The first gear of a small servo's reduction sits on the motor's own shaft. Heights count from the pinion's lower face.

- The motor shaft is plain, 0.8 mm in diameter, and turns at up to 40,000 rpm. Stall torque is 2.1 mN m, in both directions.
- It drives a 39-tooth wheel, module 0.15, pressure angle 25°, profile shift -0.3, at 3.9 mm between centres and 3:1. That wheel's face runs from 0.1 to 0.5 mm, and its teeth are thinned by 0.03 mm, which is all the backlash of the mesh.
- Another wheel passes overhead at 1.2 mm.
- On assembly the fitted pinion goes through a 2.52 mm hole.
- The shop's smallest hob is module 0.3.
- Needed: 4,000 a year.

A ratio of 3:1 to 39 teeth fixes 13 teeth. A shift of +0.3 answers the wheel's -0.3 and keeps the 3.9 mm centres. The teeth are finer than the hobs can cut, so the pinion is moulded from 16MnCr5 powder and its bore is sized afterwards.

With no key or flat on the shaft, the pinion is pressed on: the bore is 0.79 mm, 0.01 mm tight, with retaining compound for a loose pair. That is up to 1.3% of stretch, well past yield, so the steel stays soft and gives instead of cracking. The teeth can afford it, since stall puts only about 2.2 N on them.

The mesh needs 0.4 mm of face. I make the pinion 0.9 mm long for more grip, which still leaves 0.3 mm under the wheel overhead. Its tips measure 2.33 mm and pass the hole. A small countersink at the lower end leads it onto the shaft.

The model, in CadQuery:

```python
"""Motor pinion."""

import math
import cadquery as cq

MESHES = [(0.15, 13, 39), (0.15, 12, 40), (0.15, 13, 39), (0.15, 12, 40), (0.2, 12, 33)]  # module, pinion, wheel, from the motor on
PRESSURE_ANGLE = 25
SHIFT = 0.3  # plus on pinions, minus on wheels
PINION_ADDENDUM = 0.95  # in modules; leaves a tip land of over a third of the module
BORE_LEAD_IN = 0.05
MOTOR_PINION_WIDTH = 0.9
MOTOR_PINION_GRIP = 0.01  # pressed on the motor's plain shaft, with retaining compound
MOTOR_SHAFT_D = 0.8


def polar(radius, degrees):
    return radius * math.cos(math.radians(degrees)), radius * math.sin(math.radians(degrees))


def teeth(module, count, shift, addendum=1, thinning=0, phase=0):
    """Outline of an involute spur gear with one tooth at the angle phase."""
    angle = math.radians(PRESSURE_ANGLE)
    pitch_r = module * count / 2
    base_r = pitch_r * math.cos(angle)
    tip_r = pitch_r + module * (addendum + shift)
    root_r = pitch_r - module * (1.25 - shift)
    foot_r = max(base_r, root_r + 0.2 * module)
    middle_r = (foot_r + tip_r) / 2

    def half(r):
        roll = math.acos(min(base_r / r, 1))
        at_pitch = (math.pi / 2 + 2 * shift * math.tan(angle) - thinning / module) / count
        return math.degrees(at_pitch + math.tan(angle) - angle - math.tan(roll) + roll)

    outline = cq.Workplane("XY").moveTo(*polar(foot_r, phase - half(foot_r)))
    for k in range(count):
        mid, step = phase + 360 * k / count, 360 / count
        outline = (
            outline
            .threePointArc(polar(middle_r, mid - half(middle_r)), polar(tip_r, mid - half(tip_r)))
            .threePointArc(polar(tip_r, mid), polar(tip_r, mid + half(tip_r)))
            .threePointArc(polar(middle_r, mid + half(middle_r)), polar(foot_r, mid + half(foot_r)))
            .threePointArc(polar(root_r, mid + step / 2), polar(foot_r, mid + step - half(foot_r)))
        )
    return outline.close()


def pinion(mesh):
    """With a tooth toward +x."""
    module, count, _ = MESHES[mesh]
    return teeth(module, count, SHIFT, PINION_ADDENDUM)


bore = MOTOR_SHAFT_D - MOTOR_PINION_GRIP
result = (
    pinion(0)
    .extrude(MOTOR_PINION_WIDTH)
    .faces("<Z")
    .workplane(origin=(0, 0, 0))
    .cskHole(bore, bore + 2 * BORE_LEAD_IN, 90)
)
```
